A two-wheeled robot of about 0.4 kg needs a sliding support under each end. The base plate is 2 mm thick, with its underside 3 mm above the floor when level. It has an M2 threaded hole 30 mm ahead of the middle and another 30 mm behind it. The robot rocks about a line through the middle, between the two tyres' contact points.

The skid under either end may ride over a floor joint 1 mm high, and neither tyre may then lift. Sliding speed is up to 1.9 m/s in any direction, on smooth indoor flooring, with about 2 N on the skid in hard acceleration. Nothing metallic may touch the floor. Ten are needed each year, and they should be replaceable when worn.

When one skid rises, the other sinks by the same amount, so the two floor gaps together must exceed 1 mm. I give each 0.6, which makes the skid 2.4 high and allows 1.2 at the skids' middles. Their flat faces are 7 across, though: with the joint under the inner edge of one and the outer edge of the other on the floor, the allowance is 0.6 + 0.6 x 26.5 / 33.5 = 1.07. That still exceeds 1 mm, but only just, so no skid may be made higher than 2.4.

Acetal slides well, wears slowly and turns cleanly from rod. The skid is a plain 10 mm disc, because the robot slides in every direction. Its lower edge has a 1.5 radius to ride up on joints.

One countersunk M2 screw holds it. The countersink opens to 5.2 at the sliding face, so a 4.5 head sits 0.35 below it and stays off the floor until that much has worn away. Under the cone, 0.9 of straight 2.2 hole remains. An M2 x 4 screw then reaches about 1.95 into the 2 mm plate, nearly its full thickness. A worn skid comes off with that one screw.

The part in build123d (millimetres):

```python
"""Skid. Z points down, away from the base."""

from build123d import *

UP = (Align.CENTER, Align.CENTER, Align.MIN)
BASE_Z = 3
M2, M25, M3 = 2, 2.5, 3  # screw sizes; the skid's M2 screw goes in with medium threadlocker
CLEAR = {M2: 2.2, M25: 2.7, M3: 3.2}
SKID_D = 10
SKID_R = 1.5
SKID_H = BASE_Z - 0.6  # the tyres stay on the floor over a seam of 1 mm
SKID_SINK = 5.2

with BuildPart() as skid:
    Cylinder(SKID_D / 2, SKID_H, align=UP)
    fillet(skid.edges().sort_by(Axis.Z)[-1], SKID_R)
    with Locations((0, 0, SKID_H)):
        CounterSinkHole(CLEAR[M2] / 2, SKID_SINK / 2, counter_sink_angle=90)

result = skid.part
```
